- Sits in an oval window of a metal side wall and holds a small camera by friction, at any angle from level to 30 degrees up.
- Window: 10.5 wide, 14.5 high, its middle 0.6 aft of and 3.2 above the camera's tilt axis (mm).
- The wall is 4 thick and begins 0.2 outside the camera's flank. Camera and wall must never touch.
- Two M2 screws enter the flank, each with a 5 mm washer: one on the axis, one 6 above it when the camera is level. The second swings aft with the camera and its travel must be limited.
- Rotor vibration should be damped.
- Two in each craft, 200 a year.

Friction, softness and damping in one piece point to rubber. I cut it by laser from 4 mm EPDM sheet, as thick as the wall. Set against the camera's flank it bridges the 0.2 mm gap, so the camera bears on rubber alone.

The outline is 0.1 mm smaller than the window all round and is glued in. The tilt screw has a 2.2 mm hole. The second screw runs in a 2.8 mm wide arc slot on a 6 mm radius, spanning 30 degrees. Its round ends leave the 2 mm screw 0.4 mm more, about 4 degrees beyond each end of the range, so scatter in the cut can't shorten the travel. A 5 mm washer still overlaps the slot by 1.1 mm on each side, and by tightening it squeezes the rubber against the camera.

The part in build123d (millimetres):

```python
"""Cheek insert. Rubber, which stands proud inside the cheek: the camera touches nothing hard of the frame."""

from build123d import *

M2_CLEAR = 2.2
TILT = 30
LOCK_R, ARC_SLOT = 6, 2.8  # the second screw runs in an arc slot
OVAL = (10.5, 14.5)
OVAL_AT, INSERT_PLAY = (0.6, 3.2), 0.1
INSERT_T = 4


def cheek_insert_sketch():
    with BuildLine() as swing:
        CenterArc((0, 0), LOCK_R, 90, -TILT)
    with BuildSketch() as insert:
        with Locations(OVAL_AT):
            SlotOverall(OVAL[1] - 2 * INSERT_PLAY, OVAL[0] - 2 * INSERT_PLAY, rotation=90)
        SlotArc(swing.line.edge(), ARC_SLOT, mode=Mode.SUBTRACT)
    return insert.sketch


outline = cheek_insert_sketch()
with BuildPart() as insert:
    extrude(outline, amount=INSERT_T, dir=(0, 0, 1))
    Hole(M2_CLEAR / 2)

result = insert.part
```
